- Closes the back of a fanless motor and carries the rear end of its rotor.
- Measured from the joint with the frame (y = 0, outward positive):
  - frame spigot 126 mm, 4 long;
  - four M5 screws on a 139 circle, at 0, 90, 180 and 270°;
  - bearing 20 x 47 x 14, inner face at y = 6;
  - wave washer behind its outer ring, 3.5 mm free, 2 mm when fitted;
  - shaft end at y = 21.
- The shaft is steel and the frame aluminium, with 164 mm between bearing centres; they warm by some 60 K.
- Room: up to y = 40.
- Hosed from behind every day, IP55.
- 20,000 a year.

Water comes straight at this face and no shaft has to leave it, so I keep it closed: a die-cast bell in aluminium A380, painted, with a 4 mm end wall at y = 29. At the joint with the frame, bare metal on metal with no groove for an O-ring would let the hose in, so sealing compound goes all round the 126 mm register before the shield is screwed on.

The bearing must be free to move. Aluminium outgrows steel by about 164 mm × 11 µm/m·K × 60 K = 0.11 mm, so the outer ring slides in its 47 mm seat and the wave washer takes up the change. The seat is 16 mm deep, for the 14 mm bearing and the 2 mm washer; a ledge at its floor backs the washer, and a recess inside the ledge clears the shaft.

Seat and 126 mm recess are turned in one chucking, which keeps the rotor central. The hub wall is 4 mm, with four 2.5 mm ribs out to the bell. Four lugs, 10 mm thick, have 5.5 mm holes for the M5 screws.

The model, in FreeCAD:

```python
"""Rear shield."""

import FreeCAD as App
import Part
from FreeCAD import Vector
from math import radians, sin, tan

STOCK, DRAFT = 0.5, 1.5  # machining stock and draft of the die castings
B6204_D, B6204_W = 47, 14
MOTOR_SEAL_D = 35
B14_R = 60
BARREL_R = 65
BAND_R = 65.7
REAR_L = 29
REGISTER_R = 63
REGISTER_L = 4
REAR_SEAT_Y = 6
WAVE_GAP = 2
EAR_L = 10
EAR_W = 13.5
EAR_TIP = 75
TIE_R = 69.5

ORIGIN = Vector(0, 0, 0)
X_AXIS = Vector(1, 0, 0)
Y_AXIS = Vector(0, 1, 0)


def outline(points):
    """Closed wire through the points (x, y); a third number rounds that corner."""
    corners = [Vector(p[0], p[1], 0) for p in points]
    starts, ends, arcs = [], [], []
    for i, p in enumerate(points):
        start = end = corners[i]
        arc = None
        if len(p) > 2:
            back = (corners[i - 1] - corners[i]).normalize()
            ahead = (corners[(i + 1) % len(corners)] - corners[i]).normalize()
            half = back.getAngle(ahead) / 2
            start = corners[i] + back * (p[2] / tan(half))
            end = corners[i] + ahead * (p[2] / tan(half))
            middle = corners[i] + (back + ahead).normalize() * (p[2] / sin(half) - p[2])
            arc = Part.Arc(start, middle, end).toShape()
        starts.append(start)
        ends.append(end)
        arcs.append(arc)
    edges = []
    for i, arc in enumerate(arcs):
        edges.append(Part.LineSegment(ends[i - 1], starts[i]).toShape())
        if arc:
            edges.append(arc)
    return Part.Wire(edges)


def turned(points):
    """The section (radius, station) revolved about the Y axis; a third number rounds that corner."""
    return Part.Face(outline(points)).revolve(ORIGIN, Y_AXIS, 360)


def around(shape, start):
    """Four copies of the shape about the Y axis, the first at the start angle."""
    return [shape.rotated(ORIGIN, Y_AXIS, start + 90 * i) for i in range(4)]


# The bell, lugs and bearing hub; y = 0 is the joint with the frame.
shoulder = 21
face_r = B14_R + 1
floor = REAR_L - 4
hub = B6204_D / 2 + 4

bell = turned([
    (0, -STOCK), (BAND_R, -STOCK), (BAND_R - 0.2, EAR_L - 0.7), (BARREL_R - 0.2, EAR_L - 0.1),
    (BARREL_R - 1.2, shoulder, 6), (face_r + 0.1, REAR_L - 2), (face_r, REAR_L), (0, REAR_L),
])

lug_sections = []
for station in (-STOCK, EAR_L):
    inset = (station + STOCK) * tan(radians(DRAFT))
    middle = EAR_TIP - EAR_W / 2
    side = EAR_W / 2 - inset
    section = outline([
        (middle - side, -side, 2 - inset), (middle + side, -side, 2 - inset),
        (middle + side, side, 2 - inset), (middle - side, side, 2 - inset),
    ])
    section.translate(Vector(0, 0, station))
    lug_sections.append(section)
lug = Part.makeLoft(lug_sections, True, True).rotated(ORIGIN, X_AXIS, -90)
lugs = around(lug, 0)

cavity = turned([
    (0, REGISTER_L), (REGISTER_R - 1.6, REGISTER_L), (REGISTER_R - 2.8, shoulder - 1, 4),
    (face_r - 3.5, floor), (hub + 0.6, floor, 2), (hub, REAR_SEAT_Y), (0, REAR_SEAT_Y),
])

# Drafted ribs between the hub and the wall
rib_h = 9.2
grow = 2 * rib_h * tan(radians(DRAFT))
rib = Part.makeWedge(
    43.6 - 35 / 2, floor - 9, -2.5 / 2, -(2.5 + grow) / 2, 43.6 - (35 + grow) / 2,
    43.6 + 35 / 2, floor - 9 + rib_h, 2.5 / 2, (2.5 + grow) / 2, 43.6 + (35 + grow) / 2,
)
ribs = around(rib, 45)

# Cast pocket behind the bearing
seat = REAR_SEAT_Y + B6204_W + WAVE_GAP
pocket = turned([
    (0, seat - STOCK), (MOTOR_SEAL_D / 2 + 1.5, seat - STOCK), (MOTOR_SEAL_D / 2 + 1, floor), (0, floor),
])

# Machined joint face and register; sealing compound goes on the register at assembly
recess = turned([
    (0, -1), (90, -1), (90, 0), (REGISTER_R + 0.4, 0), (REGISTER_R, 0.4),
    (REGISTER_R, REGISTER_L + 0.5), (0, REGISTER_L + 0.5),
])

bearing_bore = turned([
    (0, REAR_SEAT_Y), (B6204_D / 2 + 0.5, REAR_SEAT_Y), (B6204_D / 2, REAR_SEAT_Y + 0.5),
    (B6204_D / 2, seat), (0, seat),
])

tie_hole = Part.makeCylinder(5.5 / 2, EAR_L + 2, Vector(TIE_R, -1, 0), Y_AXIS)
tie_holes = around(tie_hole, 0)

result = (
    bell.multiFuse(lugs)
    .removeSplitter()
    .cut(cavity)
    .multiFuse(ribs)
    .cut(pocket)
    .cut(recess)
    .cut(bearing_bore)
    .cut(tie_holes)
    .removeSplitter()
)
Part.show(result)
```
